Fog is made in a basin that hangs by its flange in the top of a tank, under a lid. Two joints need sealing: tank to basin, and basin to lid. One part should serve both.

- Flange and lid: 300 × 170 mm, corners R12.
- The tank's opening: 256 × 126 mm, corners R27, on the same middle.
- Six screws in 8 mm steel sleeves, at (±130, ±72) and (0, ±74) mm from the middle. The sleeves hold each joint's gap at 2.5 mm.
- The faces are machined or formed HDPE and not perfectly flat.
- Inside: 7.5% peroxide as fog and drops, at about 0.003 bar.
- The lid comes off for cleaning, and the seal is used again.
- 200 a year.

With so little pressure inside, the seal has only to follow uneven plastic faces without bending them. A soft, closed-cell silicone sponge does that. It resists dilute peroxide, soaks up nothing, and springs back when the lid comes off.

I take it 4 mm thick. The sleeves' 2.5 mm gap squeezes it by 1.5 mm, over a third, which leaves plenty for faces that aren't flat. The screws can't crush it, since they tighten on the sleeves.

The ring follows flange and opening, so it is 22 mm wide along each side. Its six holes are 8.8 mm, for an easy fit over the 8 mm sleeves. Beside the two middle screws, 6.6 mm of sponge remain both inside and outside the hole, so the seal isn't broken there.

It is laser cut from sheet, which needs no tool at 200 a year.

The model, in FreeCAD:

```python
"""Gasket."""

import FreeCAD as App
import Part
from FreeCAD import Vector


def grid(x, y, at=(0, 0)):
    """The places x and y to each side of a middle."""
    return [(at[0] + u, at[1] + v) for v in sorted({-y, y}) for u in sorted({-x, x})]


BASIN = (246, 116, 22)
LID = (300, 170, 12)
GASKET_T = 4
LID_HOLE = 8.8
MOUTH, LID_SCREWS = (BASIN[0] + 10, BASIN[1] + 10, BASIN[2] + 5), grid(130, 72) + grid(0, 74)


def slab(size, z0, z1):
    """A rectangle (width, length, corner radius), from z0 to z1."""
    w, l, r = size
    box = Part.makeBox(w, l, z1 - z0, Vector(-w / 2, -l / 2, z0))
    corners = [e for e in box.Edges if abs(e.Vertexes[0].Z - e.Vertexes[1].Z) > 1e-6]
    return box.makeFillet(r, corners)


def holes(d, z0, z1, at):
    return [Part.makeCylinder(d / 2, z1 - z0, Vector(x, y, z0)) for x, y in at]


gasket = slab(LID, 0, GASKET_T)
gasket = gasket.cut(slab(MOUTH, 0, GASKET_T))
gasket = gasket.cut(holes(LID_HOLE, 0, GASKET_T, LID_SCREWS))

result = gasket
Part.show(result)
```
